This frame seats an action camera under a drone and tilts with it. Datum: tilt axis along x, at the middle; lens toward -y, z up.
- Camera: 59 x 41 x 21 mm, its corners rounded to 2.4 mm and its edges broken by 0.5 mm, centred at (0, -0.5, -26), put in from the front. Shutter button on top, 10 mm across, at x -17; buttons and sockets on the sides; video plug, 6 x 14 mm, on the back at x 20.5.
- Hangers: 6.4 mm wide, from x ±24.4 to ±28.4, rising from the axis.
- Pivots: 1.5 mm rubber washers on the hangers' outer faces, to be squeezed by 0.3 mm. Bushes of 3.8 mm have flanges that start at x ±31.5.
- Retaining strap: 7.6 mm wide, round the middle from top to bottom; it hooks behind the frame, with tips 4.2 mm long.
- Travel: level to straight down, with stops.
- Load: 434 g. Yearly need: 20,000.

An open tray, moulded in tough polycarbonate, lets the camera go in from the front and leaves most of it within reach.

- The seat has 0.2 mm of play a side at its floor and 0.4 mm at its front, from the draft that frees the core. Walls are about 1.7 mm.
- The back is open, 49 x 31 mm, for the video plug. Windows in both sides free the buttons and sockets.
- Two scallops in the top, 17 mm wide and 12 mm deep, leave a bridge for the strap. One of them gives a finger its way to the shutter button.
- The ears run from x 29.6 to 31.5. The inner face squeezes the washer to 1.2 mm; the outer one meets the bush's flange.
- A web ahead of each hanger stops the tilt at 9° up, and the top wall meets the hangers at 92° down.
- Pairs of ribs, 7.8 mm apart, guide the strap and guard its tips.

The part in FreeCAD (millimetres):

```python
"""Camera frame. About the tilt axis."""

import math
import FreeCAD as App
import Part
from FreeCAD import Vector

DRAFT, PIN_DRAFT = 1.0, 0.6
NOTCH_DRAFT = 3
HANGER = [(16.3, 20.4, -50), (16.3, 20.4, -62.5), (19, 22.8, -65), (19.2, 23, -71), (24.4, 28.4, -77), (24.4, 28.4, -93)]
HANGER_EYE = 3.2
CAMERA = (59, 21, 41)
CAMERA_AT = (0, -0.5, -26)
SCALLOP, SCALLOP_CORNER, SCALLOP_X = (17, 12), 5, 15  # in the frame's top, each side of the strap; one is the finger's way to the shutter button
FRAME_WALL, FRAME_PLAY, FRAME_FRONT = 1.7, 0.3, -6.5
FRAME_ROUND = 0.9
FRAME_BACK = CAMERA_AT[1] + CAMERA[1] / 2 + FRAME_WALL
FRAME_SIZE = [CAMERA[k] + 2 * (FRAME_PLAY + FRAME_WALL) + 0.3 for k in (0, 2)]  # at the front
EAR_BORE = 4
WASHER = 1.5
WASHER_SQUEEZE = 0.3
EAR_INSIDE, EAR_OUTSIDE, EAR_TOP = HANGER[-1][1] + WASHER - WASHER_SQUEEZE, 31.5, 3.2
STRAP_WIDTH = 7.6
STRAP_TIP = 4.2


def bar(x, z, y, draft):
    """A block between pairs of coordinates; it narrows from the first y to the second."""
    (x0, x1), (z0, z1), (y0, y1) = sorted(x), sorted(z), y
    inset = (y1 - y0) * math.tan(math.radians(draft))
    return Part.makeWedge(x0, y0, z0, z0 + inset, x0 + inset, x1, y1, z1, z1 - inset, x1 - inset)


def rounded_rectangle(width, height, radius, y):
    """A wire across the y axis, centred on the camera."""
    corners = []
    for k, (sx, sz) in enumerate(((1, 1), (-1, 1), (-1, -1), (1, -1))):
        centre = Vector(sx * (width / 2 - radius), y, CAMERA_AT[2] + sz * (height / 2 - radius))
        angles = [math.radians(90 * k + a) for a in (0, 45, 90)]
        corners.append([centre + Vector(radius * math.cos(a), 0, radius * math.sin(a)) for a in angles])
    edges = []
    for k in range(4):
        edges.append(Part.LineSegment(corners[k - 1][2], corners[k][0]).toShape())
        edges.append(Part.Arc(*corners[k]).toShape())
    return Part.Wire(edges)


def rounded_block(width, height, radius, y, draft):
    """A rounded rectangle at the first y, drawn in by the draft toward the second."""
    inset = abs(y[1] - y[0]) * math.tan(math.radians(draft))
    return Part.makeLoft([
        rounded_rectangle(width, height, radius, y[0]),
        rounded_rectangle(width - 2 * inset, height - 2 * inset, radius - inset, y[1]),
    ], True, True)


def frame_pocket(grow=0.0, reach=0.0):
    """The camera's seat, 59 x 41 with 0.3 a side."""
    floor = FRAME_BACK - FRAME_WALL + grow
    width, height = (CAMERA[k] + 2 * (FRAME_PLAY + grow) - 0.2 for k in (0, 2))
    pocket = rounded_block(width, height, 1.8 + grow, (floor, FRAME_FRONT - reach), -0.7)
    return pocket.makeFillet(FRAME_ROUND + grow, [e for e in pocket.Edges if e.CenterOfMass.y > floor - 0.01])


def side_windows():
    """Open to the front, for the camera's buttons and sockets."""
    return bar((-40, 40), (CAMERA_AT[2] - 14, CAMERA_AT[2] + 16), (FRAME_FRONT, 2), 8)


def scallops():
    notches = []
    y0, y1 = FRAME_FRONT - 1, FRAME_FRONT + SCALLOP[1]
    foot = SCALLOP[0] / 2
    head = foot - (y1 - y0) * math.tan(math.radians(NOTCH_DRAFT))
    for sx in (-1, 1):
        x, z = sx * SCALLOP_X, CAMERA_AT[2]
        outline = Part.makePolygon([
            Vector(x - foot, y0, z), Vector(x + foot, y0, z),
            Vector(x + head, y1, z), Vector(x - head, y1, z), Vector(x - foot, y0, z),
        ])
        notch = Part.Face(outline).extrude(Vector(0, 0, FRAME_SIZE[1] / 2 + 3))
        corners = [e for e in notch.Edges if e.BoundBox.ZLength > 1 and e.CenterOfMass.y > y1 - 0.01]
        notches.append(notch.makeFillet(SCALLOP_CORNER, corners))
    return notches


def rib(x, z, back, draft=DRAFT):
    return bar(x, z, (FRAME_FRONT, back), draft)


top, bottom = CAMERA_AT[2] + FRAME_SIZE[1] / 2, CAMERA_AT[2] - FRAME_SIZE[1] / 2
frame = rounded_block(*FRAME_SIZE, 3.5, (FRAME_FRONT, FRAME_BACK), DRAFT)
ribs = []
for sx in (-1, 1):
    ribs.append(rib((sx * (EAR_INSIDE - 0.07), sx * (EAR_OUTSIDE + 0.07)), (top - 4, EAR_TOP), HANGER_EYE + 0.4, 0.6))
    ribs.append(rib((sx * (HANGER[-1][0] - 0.4), sx * (EAR_OUTSIDE + 0.5)), (top - 3, 2.5), -HANGER_EYE - 0.4))
    for z in ((top - 1.4, top + 2.6), (bottom - 3.2, bottom + 1.4)):  # they guide the strap and guard its tips
        ribs.append(rib((sx * (STRAP_WIDTH / 2 + 0.1), sx * (STRAP_WIDTH / 2 + 1.8)), z, FRAME_BACK + STRAP_TIP + 0.5, PIN_DRAFT))
frame = frame.multiFuse(ribs).removeSplitter()

frame = frame.cut(frame_pocket(0, 1))
bores = [
    Part.makeCylinder(EAR_BORE / 2, 40 - (EAR_INSIDE - 0.5), Vector(sx * (EAR_INSIDE - 0.5), 0, 0), Vector(sx, 0, 0))
    for sx in (-1, 1)
]
for tool in [side_windows(), *scallops(), *bores]:
    frame = frame.cut(tool)
opening = Part.Face(rounded_rectangle(CAMERA[0] - 10, CAMERA[2] - 10, 4, 0))
frame = frame.cut(opening.extrude(Vector(0, FRAME_BACK + 1, 0)))

result = frame.removeSplitter()
Part.show(result)
```
